Between a reducer and the crank of a robot's elbow linkage there is a gap of 28 mm. Fill it with a piece that passes the torque and carries a bearing for the arm beside it.

From the crank's face: the crank has a 40 mm pilot bore, 5 deep, with eight M10 threads on a 76 circle and two M6 threads on the same circle, opposite each other and midway between M10 ones. The reducer's face is at 28, with a 40 mm spigot 3 high; its eight M10 screws pass right through into the crank.

The bearing is 100 x 125 x 13 and lies from 12 to 25. Its inner ring is 107.5 across at the seals, and too thin to be pressed on. It takes up to 7.6 kN.

Torque peaks at 1,029 N m. Crank and shaft go into the arm before the reducer is there, so they must already hold together, in the right position. 400 a year.

This is a thick steel washer with steps. It is turned from a slice of C45 bar and drilled on the mill; the bearing's seat is ground.

Eight 11 mm holes let the reducer's screws clamp all three pieces. At 27 kN each, friction carries 8 x 27 x 0.15 x 38 mm = 1,230 N m, above the peak, so no key is needed.

A 4 mm spigot centres it in the crank, and a 40 mm recess, 4 deep, takes the reducer's spigot. Two counterbored holes for M6 screws join and clock it to the crank beforehand; their seats are 7 deep, so the heads stay below the reducer's face.

The seat measures 99.97, so that the thin ring slides on by hand and is set with retaining compound. It stops at a shoulder of 107, just inside the seals. The middle is bored 25.

The model, in CadQuery:

```python
"""Crank shaft."""

import cadquery as cq

LEAD = 0.5  # lead-in chamfers
SLIP = 0.04  # play of a pilot, taken off the shaft
CLEAR = {3: 3.4, 4: 4.5, 5: 5.5, 6: 6.6, 8: 9, 10: 11, 16: 18}

RV_OUT = 58
RV_SPIGOT = 40
RV_OUT_PCD = 76
CHEEK_OUT = 112
OUTPUT_Y = CHEEK_OUT - RV_OUT  # the reducer's face, from the crank's middle plane
ARM_BEARING, ARM_BEARING_Y = (100, 125, 13), 38
ARM_BEARING_SHAFT = ARM_BEARING[0] - 0.03
FORK_OUT = 26
CRANK_SHAFT_H = OUTPUT_Y - FORK_OUT

spigot_r = (RV_SPIGOT - SLIP) / 2
bearing_r = ARM_BEARING_SHAFT / 2
flange_r = 107 / 2
flange_z = ARM_BEARING_Y + ARM_BEARING[2] - FORK_OUT
bore_r = 25 / 2
recess_r = RV_SPIGOT / 2
recess_z = CRANK_SHAFT_H - 4

# (radius, height), with a lead-in on every outward corner
CRANK_SHAFT_SECTION = [
    (bore_r + LEAD, -4),
    (spigot_r - LEAD, -4),
    (spigot_r, -4 + LEAD),
    (spigot_r, 0),
    (bearing_r - LEAD, 0),
    (bearing_r, LEAD),
    (bearing_r, flange_z),
    (flange_r - LEAD, flange_z),
    (flange_r, flange_z + LEAD),
    (flange_r, CRANK_SHAFT_H - LEAD),
    (flange_r - LEAD, CRANK_SHAFT_H),
    (recess_r + LEAD, CRANK_SHAFT_H),
    (recess_r, CRANK_SHAFT_H - LEAD),
    (recess_r, recess_z),
    (bore_r + LEAD, recess_z),
    (bore_r, recess_z - LEAD),
    (bore_r, -4 + LEAD),
]

shaft = (
    cq.Workplane("XZ")
    .polyline(CRANK_SHAFT_SECTION)
    .close()
    .revolve(360, (0, 0), (0, 1))
)

shaft = (
    shaft.faces(">Z")
    .workplane(origin=(0, 0, 0))
    .polarArray(RV_OUT_PCD / 2, 22.5, 360, 8)
    .hole(CLEAR[10])
)

# join and clock crank and shaft before the reducer is there
shaft = (
    shaft.faces(">Z")
    .workplane(origin=(0, 0, 0))
    .pushPoints([(RV_OUT_PCD / 2, 0), (-RV_OUT_PCD / 2, 0)])
    .cboreHole(CLEAR[6], 11, 7)
)

result = shaft
```
